Users push hard on this grip, up to 500 N, often in gloves and with greasy hands. It covers the last stretch of a crimper's handle, a powder-coated steel tube 25.4 mm in diameter with a square-cut open end.

Taking the tube's end as datum, the hand's centre lies 54 mm back from it. The grip should close off that end, so that the bare edge can't cut and dirt stays out. Four fingers wrap round the side that faces the other handle, and the palm presses on the opposite side. It must not creep along the tube or turn on it, and a fitter has to be able to push it on without trapping air. Cold, oil and grease are normal. Two go on each tool: 10,000 a year.

Nitrile rubber stands oil and grease. The bore is 25.0 mm, 0.4 mm under the tube, so the grip is stretched on; contact adhesive wets it for fitting and then holds it. It is 114 mm long, with a bore 111 mm deep and a 3 mm floor over the tube's end. A 4 mm vent in the floor lets the air out.

The finger side has three ridges about 24 mm apart, which part four fingers, and it swells again at the end against slipping off. The palm side is nearly straight. Along the middle of the back the wall is about 1.8 mm, growing to 2.7 mm toward the closed end; at the tallest ridge it is 7.5 mm. It is thinnest level with the two taller ridges, about 60 degrees round from the middle of the back: about 1.25 mm.

It is injection moulded between two halves over a side core. The ridges' outline lies in the parting plane, so neither half has an undercut. The vent also lets the tip of the long core be steadied. The closed end is rounded to 5 mm.

The model, in CadQuery:

```python
"""Grip. x runs from its open mouth to its closed end; the tube's end, the brief's datum, is at x = 111."""

import cadquery as cq

TUBE_D = 25.4
GRIP_L, GRIP_END_R = 114, 5
GRIP_FLOOR, GRIP_STRETCH, GRIP_VENT = 3, 0.4, 4
GRIP_ROWS = [(0, 14.3, 14.5), (11, 14.4, 16), (25, 14.4, 16.5), (35, 14.4, 20), (46, 14.3, 16.7), (59, 14.3, 19), (71, 14.3, 16.5),
             (83, 14.7, 17.8), (95, 15, 16.7), (107, 15.2, 18.3), (GRIP_L, 15.2, 18.3)]  # x, reach of the back, reach of the finger side
GRIP_SECTIONS = 40


def grip_body():
    """The finger ridges face -y, toward the other handle."""
    rows = cq.Edge.makeSpline([cq.Vector(*row) for row in GRIP_ROWS])
    sections = []
    for k in range(GRIP_SECTIONS + 1):
        x, back, fingers = rows.positionAt(k / GRIP_SECTIONS).toTuple()
        section = (
            cq.Workplane("YZ", origin=(x, 0, 0))
            .center((back - fingers) / 2, 0)
            .ellipse((back + fingers) / 2, back)
        )
        sections.append(section.val())
    body = cq.Workplane(obj=cq.Solid.makeLoft(sections))
    return body.faces(">X").edges().fillet(GRIP_END_R)


bore = cq.Workplane("YZ").circle((TUBE_D - GRIP_STRETCH) / 2).extrude(GRIP_L - GRIP_FLOOR)
vent = cq.Workplane("YZ").circle(GRIP_VENT / 2).extrude(GRIP_L + GRIP_FLOOR)

result = grip_body().cut(bore).cut(vent)
```
